The base carries three 690 V fuse links at 57 pitch and hinges the lid that draws them. Sizes in mm: Y from the middle, Z from the mounting plate.

| Neighbour | Y | Z | Interface |
|---|---|---|---|
| Plate | | 0 | four M6 screws |
| Links | ±37.5 | to 88 | 52 wide, live ends, 16 creepage |
| Six straps | ±68.5 | 22 | 36 wide, two 4.2 screws 15 apart, 175 N outward |
| M10 nuts | ±87.5 | below 22 | 32 Nm |
| Jaw springs | ±55.25 | below 22 | 15 wide |
| Lid pivots | -104 | 57.5 | 11 diameter, to X ±90; open, lift 25 to leave |
| Guide pins | -100 | 16.2 | 10 diameter, turn 76° |
| Lid ribs | | 95 | land between poles |
| Latch pips | 36 | 63 | |
| Lock bolt | 86 to 96 | 56 to 63 | right wall |
| Guards | ±56 to 70 | 3 | hook at X ±81.3 |
| Shroud pips | ±110 | 26.5 | |

Open, 400 N at radius 239 gives 400 x 239 / 41.5 / 2 = 1,150 N a guide pin. Finger-safe; 90 W inside; 30,000 a year.

One insulating part has to hold the live contacts, separate the poles and guide the lid. I mould it in flame-retardant PA6-GF30; 30,000 a year pays for a mould with two side slides, which form the tracks and vents.

- **Partitions** rise to Z 95, 7 mm past the links, and taper from 3.2 to 1.6 mm. The way over is 2 x √(7² + 1.7²) + 1.6 = 16 mm, with nothing to spare.
- **Nut wells** are hexagons 16.4 mm across flats with walls at least 4 mm thick, so one spanner is enough. They are blind, which keeps live metal from facing the plate.
- **Side walls** have an 11.5 mm pivot slot and a 10.5 mm curved track. Grooves in the rim let the lifted pins out forward.
- **Floor** stands 3 mm off the plate, which leaves room for the guards' hooks.
- **Vents** are 3 mm slots and a few notches under 5 mm high, too narrow for a finger.

**Open stop:** a plain wall over the guide pins, 4.8 mm thick and 12.6 mm high, is enough for only 100 N at the handle, or 100 x 239 / 41.5 / 2 = 290 N a pin, and the pins' ways out thin it to 1.5 and 2 mm. For 1,150 N a pin, each side wall has a band 6 mm thick on its outside, up to Z 80, with a leg on either side of the stop.

- **Band:** the pin at Y -63 pushes between legs centred at Y -76.3 and -34.8, so the lower leg takes 1,150 x 28.2 / 41.5 = 780 N. That bends the band with 780 x 13.3 = 10,400 Nmm. Alone it has 6 x 23.4² / 6 = 548 mm³, 4.3 times the plain wall's 127, and sees 19 MPa.
- **Lower leg** is the weakest section, 15.4 x 7.5 mm beside the pivot's way out. The pin bears 5.9 mm inside its middle, which gives 780 / 116 + 780 x 5.9 / 144 = 39 MPa. Moist, this nylon breaks at about 80 MPa.
- **Wall between the tracks** carries that leg. It keeps its full 5 mm, without the sunk field of the upper end, and sees 780 x 24.7 / 768 = 25 MPa.
- **Fit:** the lid's sides at X 90.5 pass 1.4 mm inside the band, and its pins leave as before. The lower shroud ends 11 mm short of it.
- **Cost:** the product is 2 x 98 = 196 mm wide, 12 mm more than its shrouds. I ask the lead engineer to agree this width, with the spacing and panel cut-out to suit, before the mould is cut. Band and wall together are 10.8 mm thick, which cools slowly, so the first mouldings are to be sawn open there and searched for voids.

The model, in build123d:

```python
"""Base."""

from math import cos, degrees, radians, sin, tan
from build123d import *

PLAY = 0.25
DRAFT = 0.5
LEAN = tan(radians(DRAFT))
PITCH = 57
POLES, GAPS = (-PITCH, 0, PITCH), (-PITCH / 2, PITCH / 2)
SCREW_PILOT = 3.4
SCREW_BOSS = 8.6
CUT, KEEP = Mode.SUBTRACT, Mode.INTERSECT
BLADE_Z = 50
BASE_X, BASE_Y, BASE_Z, SIDE_X = 92, 115, 69, 87.3
THROUGH_SIDE = BASE_X - SIDE_X + 1
FLOOR_Z, RIB, WEB_T, SPRUE_PAD_D = (3, 5.5), 2, 3.5, 6
PARTITION_T, PARTITION_STEPS = 3.2, ((BASE_Y - 0.5, 59.5), (74, 70.5), (46, 95))  # (reach, height), past the links' live end plates
FIXING_D, FIXING_PITCH = 7, (2 * PITCH, 50)  # four M6 screws to the plate
PIVOT, PIVOT_D, PIVOT_SLOT = (-104, 57.5), 11, 19.5
GUIDE_R, GUIDE_D, GUIDE_ANGLE, OPEN = 41.5, 10, -84.5, 76
TRACK_END, LIFT, WAY_OUT_W, WAY_OUT_X, MOUTH = -42, 25, 15, 90.5, 2
GUIDE_WAY_X, GUIDE_WAY_Y, GUIDE_WAY_R, TRACK_END_R = 90, (-47, -29.5), 1, 5
STOP_T, STOP_Z = 6, 80  # band outside the wall, for 1,150 N a guide pin; it stands beside the lid
STOP_LEGS = ((-84, 38), (-74.5, 38), (-68.6, 52), (-68.6, 56.6), (-41.5, 56.6), (-41.5, 30), (-33, 30), (-33, 45.5), (-28, 45.5))
FIELD_DEPTH, FIELD_Y, FIELD_Z, SECTOR_Z, TRACK_RIM = 1.8, 101, (3, 42), 49, 8.5
SEAT, SEAT_D, SEAT_DEPTH, SEAT_HOLE, SEAT_RIM = (55, 25.5), 17, 3.4, 7, 21
PANEL_Y, PANEL_Z, LAND_Y, LAND_Z, EYE, EYE_D = 41, 18, 38, 13, (12.5, 7.5), (4, 9)
VENT_L, VENT_W, VENT_PITCH, VENT_COLUMNS = 19.5, 3, 10, ((34.2, 7), (56.7, 6))
VENT_NOTCHES = (((18, 26), (24.3, 29)), ((18, 26.5), (62.5, 67)))
RIM_FIELD, LATCH_WINDOW = ((47, 67.5), (59, 67)), ((32, 40), (59, 65))
SMALL_POCKETS = (((94, 99), (3, 9)), ((40, 43), (4, 11)))
DIMPLE, DIMPLE_D = (66, 5.5), 8
PIP_Y, PIP_Z, PIP_HOLE = 110, (26.5, 64), 3
COPPER_T, STRAP_Z, STRAP_W = 3, 22, 25
FOOT_Y, JAW_Y = (40, 58), (47, 63.5)  # the clips' feet stand 80 apart; their leaves lean back out of a finger's reach
TAIL_W = 36
TAIL_Y = (63.5, 101)
TAIL_PLAY = 0.1
TERMINAL_Y = 87.5
STRAP_SCREWS = ((-7.5, 68.5), (7.5, 68.5))
SPRING_T = 1.6
SPRING_W = 15
BOLT_D = 10
HEX_AF = 16
NUT_H = 8.4
NUT_WALL = 4.4
GUARD_X = 80.7
GUARD_Y = (41, 76.5)
GUARD_Z = BLADE_Z + 23
SCREEN_T = 1.5
LEAD_IN = 1.2
HOOK_Y = (56, 70)
SHROUD_T = 2
SHROUD_Y = 95
GROOVE_W = 1.2
GROOVE_DEPTH = 0.8
LATCH_Y = (30.4, 43.6)


def span(us, vs, mode=Mode.ADD, r=0):
    """A rectangle over two spans, with corners of radius r."""
    size = abs(us[1] - us[0]), abs(vs[1] - vs[0])
    with Locations((sum(us) / 2, sum(vs) / 2)):
        return RectangleRounded(*size, r, mode=mode) if r else Rectangle(*size, mode=mode)


def about(middle, width):
    return middle - width / 2, middle + width / 2


def both(half):
    return -half, half


def wider(pair, by):
    return pair[0] - by, pair[1] + by


def symmetric(half):
    """The corners of an outline, from those of its right half going up."""
    return [*half, *[(-x, y) for x, y in reversed(half)]]


def pad(xs, ys, zs, mode=Mode.ADD, draft=DRAFT):
    """A block that narrows from the first Z to the second."""
    root = Plane.XY.offset(zs[0])
    with BuildSketch(root) as plan:
        span(xs, ys)
    body = extrude(plan.sketch, abs(zs[1] - zs[0]), taper=draft, mode=Mode.PRIVATE)
    return add(body if zs[1] > zs[0] else body.mirror(root), mode=mode)


def block(xs, ys, zs, mode=Mode.ADD):
    return pad(xs, ys, zs, mode, 0)


def pins(places, d, zs, mode=Mode.ADD, draft=DRAFT):
    """Round bosses or holes that narrow from the first Z to the second."""
    with BuildSketch(Plane.XY.offset(zs[0])) as plan:
        with Locations(*places):
            Circle(d / 2)
    return extrude(plan.sketch, zs[1] - zs[0], taper=draft, mode=mode)


def swung(r, angle):
    """(Y, Z) of a point at r from the lid's pivot."""
    return PIVOT[0] + r * cos(radians(angle)), PIVOT[1] + r * sin(radians(angle))


GUIDE_SHUT, GUIDE_OPEN = swung(GUIDE_R, GUIDE_ANGLE), swung(GUIDE_R, GUIDE_ANGLE + OPEN - degrees(PLAY / GUIDE_R))
SIDE_ROOT_X = SIDE_X - BASE_Z * LEAN
GUARD_SPREAD = (GUARD_Z - FLOOR_Z[1]) * LEAN
GUARD_FOOT = (GUARD_X + GUARD_SPREAD, wider(GUARD_Y, GUARD_SPREAD), FLOOR_Z[1])
SEATS = [Location((pole, 0, 0), (0, 0, turn)) for turn in (0, 180) for pole in POLES]


def rim_grooves():
    """Flared grooves inside the side walls: the lid's pins leave by the lower ones, and its latches enter above."""
    half, throat, r = WAY_OUT_W / 2, BASE_Z - MOUTH, PIVOT_D / 2 + PLAY
    ways, floor = (PIVOT[0] + LIFT, sum(LATCH_Y) / 2), GUIDE_OPEN[1] - GUIDE_D / 2 - PLAY
    with BuildPart() as grooves:
        with BuildSketch(Plane.YZ.offset(BASE_X)):
            with Locations((ways[0], 0)):
                Polygon(*symmetric([(r, PIVOT[1] - r + 0.1), (half, throat)]), align=None)
            fillet(vertices().group_by(Axis.Y)[0].sort_by(Axis.X)[-1], r)
            with Locations(*[(y, 0) for y in ways]):
                Polygon(*symmetric([(half, throat), (half + MOUTH - 0.2, BASE_Z)]), align=None)
        extrude(amount=-THROUGH_SIDE)
        pad((0, WAY_OUT_X), both(BASE_Y), (BASE_Z, 0), KEEP)
        pad((SIDE_ROOT_X - 1, WAY_OUT_X), about(ways[1], WAY_OUT_W), (BASE_Z, floor))
        # The guide pin's groove is shallower and rounded, for the wall beside it carries the open stop
        with BuildSketch(Plane.XY.offset(BASE_Z)):
            span((GUARD_X, GUIDE_WAY_X), GUIDE_WAY_Y, r=GUIDE_WAY_R)
        extrude(amount=floor - BASE_Z, taper=DRAFT)
        # Bevels that lead the arms and their pins in
        pad((SIDE_X - 2, SIDE_X + LEAD_IN), (2 - SHROUD_Y, -LATCH_Y[0]), (BASE_Z, throat), draft=35)
        for y in ways:
            pad((SIDE_X, WAY_OUT_X + 0.6), about(y, WAY_OUT_W), (BASE_Z, throat), draft=25)
        pad((GUARD_X, WAY_OUT_X + 0.6), wider(GUIDE_WAY_Y, 1), (BASE_Z, throat - MOUTH), draft=25)
        # Seam round the blank in the unused upper way out, which is moulded shut
        with BuildSketch(Plane.XY.offset(BASE_Z)):
            blank = about(-PIVOT[0] - LIFT, WAY_OUT_W)
            span((SIDE_ROOT_X, WAY_OUT_X), blank)
            span((0, WAY_OUT_X - GROOVE_W), wider(blank, -GROOVE_W), CUT)
        extrude(amount=-GROOVE_DEPTH)
        mirror(about=Plane.YZ)
    return grooves.part


with BuildPart() as seat:  # carries one contact and traps its nut
    rise = (FLOOR_Z[1], STRAP_Z)
    spring = wider(about(sum(JAW_Y) / 2, SPRING_W), PLAY)
    for y in (FOOT_Y[0] + RIB + 0.2, spring[0]):
        pad(about(0, STRAP_W), (y - RIB, y), rise)
    pad(about(0, RIB), (spring[1], TAIL_Y[1]), rise)
    pad(about(0, RIB), wider(spring, 1), (FLOOR_Z[1], STRAP_Z - SPRING_T - 0.1))
    x, y = STRAP_SCREWS[1]  # webs box the bosses to the nut's well, against the spanner's torque
    cheek = TAIL_W / 2 + TAIL_PLAY - (STRAP_Z - FLOOR_Z[1]) * LEAN
    for s in both(1):  # cheeks that keep the strap in line
        pad((s * cheek, s * (cheek + RIB)), (y - WEB_T, TAIL_Y[1]), (FLOOR_Z[1], STRAP_Z + COPPER_T - 0.3))
    for web in (y, TERMINAL_Y):
        pad(both(cheek + 1), about(web, WEB_T), rise)
    for side in both(x):
        pad(about(side, WEB_T), (y, TERMINAL_Y), rise)
    pins(STRAP_SCREWS, SCREW_BOSS, rise)
    pins(STRAP_SCREWS, SCREW_PILOT, rise[::-1], CUT)
    for af, zs, mode in ((HEX_AF + 2 * NUT_WALL, (0, STRAP_Z), Mode.ADD), (HEX_AF + 0.4, (STRAP_Z, RIB), CUT)):
        with BuildSketch(Plane.XY.offset(zs[0])):
            with Locations((0, TERMINAL_Y)):
                RegularPolygon(af / 2, 6, major_radius=False)
        well = extrude(amount=zs[1] - zs[0], taper=DRAFT, mode=mode)
    for s in both(1):
        pad((s * (BOLT_D / 2 + 0.5), s * BOLT_D), about(TERMINAL_Y, RIB), (RIB, STRAP_Z - NUT_H - 0.1))
with BuildPart() as base:
    # The lower right quarter: side wall, stepped for the shroud
    pad((SIDE_ROOT_X, BASE_X + 1), (-BASE_Y, 1), (0, BASE_Z))
    block((0, BASE_X), (-BASE_Y, 0), (0, BASE_Z), KEEP)
    block((0, BASE_X), (-BASE_Y, PLAY - SHROUD_Y), (BASE_Z - SHROUD_T, BASE_Z), CUT)
    # Slot for the lid's pivot and track for its guide pin; the loaded corners are rounded
    with BuildSketch(Plane.YZ.offset(BASE_X)):
        with Locations(PIVOT):
            Circle(PIVOT_D / 2 + PLAY)
        span((PIVOT[0], PIVOT[0] + PIVOT_SLOT), about(PIVOT[1], PIVOT_D + 2 * PLAY))
        with BuildLine(mode=Mode.PRIVATE) as track:
            RadiusArc(GUIDE_SHUT, GUIDE_OPEN, -GUIDE_R)
        SlotArc(track.edge(), GUIDE_D + 2 * PLAY)
        span((GUIDE_OPEN[0], TRACK_END), about(GUIDE_OPEN[1], GUIDE_D + 2 * PLAY))
        slot_end = [v for v in vertices() if round(v.X, 3) == PIVOT[0] + PIVOT_SLOT and v.Y > PIVOT[1]]
        back, front = vertices().group_by(Axis.X)[-1].sort_by(Axis.Y)
        fillet([*slot_end, back], RIB)
        fillet(vertices().sort_by_distance(front)[0], TRACK_END_R)
    extrude(amount=-THROUGH_SIDE, taper=DRAFT, mode=CUT)
    mirror(about=Plane.XZ, mode=Mode.REPLACE)
    # The track's square end and the field in the rim are shallow, for here the wall carries the open stop
    with BuildSketch(Plane.YZ.offset(BASE_X)):
        span((-TRACK_END, -GUIDE_OPEN[0]), about(GUIDE_OPEN[1], GUIDE_D + 2 * PLAY), r=RIB)
        span(*RIM_FIELD, r=1.5)
    extrude(amount=-GROOVE_DEPTH, taper=DRAFT, mode=CUT)
    # The upper right quarter: floor, ribs behind it, partition, and the wall's other openings
    block((0, SIDE_X), (0, BASE_Y - 0.2), FLOOR_Z)
    for y in (RIB / 4, JAW_Y[0], BASE_Y - 1.5):
        block((0, SIDE_X), (max(y - RIB / 2, 0), y + RIB / 2), (0, FLOOR_Z[0]))
    block(about(GAPS[1], RIB), (0, BASE_Y - 1), (0, FLOOR_Z[0]))
    for reach, height in PARTITION_STEPS:
        pad(about(GAPS[1], PARTITION_T), (-1, reach), (FLOOR_Z[1], height))
    fixing = [(FIXING_PITCH[0] / 2, FIXING_PITCH[1] / 2)]
    pins(fixing, 2 * FIXING_D, (FLOOR_Z[0], 0))
    pins(fixing, FIXING_D, (FLOOR_Z[1], 0), CUT, 0)
    block((GUARD_X - 2 * SCREEN_T, GUARD_FOOT[0] + 0.1), wider(HOOK_Y, PLAY), FLOOR_Z, CUT)
    with BuildSketch(Plane.YZ.offset(BASE_X)):
        span(*LATCH_WINDOW)
        with Locations(SEAT):
            Circle(SEAT_HOLE / 2)
        with Locations(*[(PIP_Y, z) for z in PIP_Z]):
            Circle(PIP_HOLE / 2)
    extrude(amount=-THROUGH_SIDE, taper=DRAFT, mode=CUT)
    with BuildSketch(Plane.YZ.offset(BASE_X)):
        with Locations(SEAT):
            Circle(SEAT_D / 2)
    extrude(amount=-SEAT_DEPTH, mode=CUT)
    split(bisect_by=Plane.XZ, keep=Keep.BOTTOM)
    mirror(about=Plane.XZ)
    # Vents
    with BuildSketch(Plane.YZ.offset(BASE_X)):
        for notch in VENT_NOTCHES:
            span(*notch)
        mirror(about=Plane.YZ)
        for z, count in VENT_COLUMNS:
            with Locations((0, z)), GridLocations(VENT_PITCH, 0, count, 1):
                SlotOverall(VENT_L, VENT_W, rotation=90)
    extrude(amount=-THROUGH_SIDE, taper=DRAFT, mode=CUT)
    # Sunk fields, which leave rims round tracks and seats
    with BuildSketch(Plane.YZ.offset(BASE_X)):
        span((0, FIELD_Y), (0, SECTOR_Z))
        with Locations((-PIVOT[0], PIVOT[1])):
            Circle(GUIDE_R - TRACK_RIM, mode=KEEP)
        fillet(vertices(), 1.5)  # at the upper end only, for at the lower one this wall carries the open stop
    with BuildSketch(Plane.YZ.offset(BASE_X)):
        span((0, FIELD_Y), FIELD_Z)
        span((0, PANEL_Y), (PANEL_Z, BASE_Z), CUT)
        for centre, r in (((-PIVOT[0], PIVOT[1]), GUIDE_R + TRACK_RIM - 0.5), (SEAT, SEAT_RIM / 2)):
            with Locations(centre):
                Circle(r, mode=CUT)
        mirror(about=Plane.YZ)
        span((LAND_Y, BASE_Y), (0, LAND_Z), CUT, 2)
        with Locations((EYE[0], FIELD_Z[0])):
            SlotCenterPoint((0, 0), (0, EYE[1] - FIELD_Z[0]), EYE_D[1], mode=CUT)
    extrude(amount=-FIELD_DEPTH, mode=CUT)
    with BuildSketch(Plane.YZ.offset(BASE_X)):
        for pocket in SMALL_POCKETS:
            span(*pocket)
        for centre, d in ((EYE, EYE_D[0]), (DIMPLE, DIMPLE_D)):
            with Locations(centre):
                Circle(d / 2)
    extrude(amount=-SEAT_DEPTH, mode=CUT)
    # Band that carries the open stop, on legs past the pins' ways out; above the rim it leaves room for the lid
    with BuildSketch(Plane.YZ.offset(BASE_X - RIB)):
        Polygon(*STOP_LEGS, (STOP_LEGS[-1][0], STOP_Z), (STOP_LEGS[0][0], STOP_Z), align=None)
        fillet(vertices(), RIB)
    extrude(amount=RIB + STOP_T, taper=DRAFT)
    pad((SIDE_X, BASE_X), (-BASE_Y, 0), (STOP_Z, BASE_Z), CUT)
    mirror(about=Plane.YZ)
    add(rim_grooves(), mode=CUT)
    pins([(0, 0)], SPRUE_PAD_D, (FLOOR_Z[0], 0))
    with Locations(*SEATS):
        add(well, mode=CUT)
        add(seat.part)

result = base.part
```
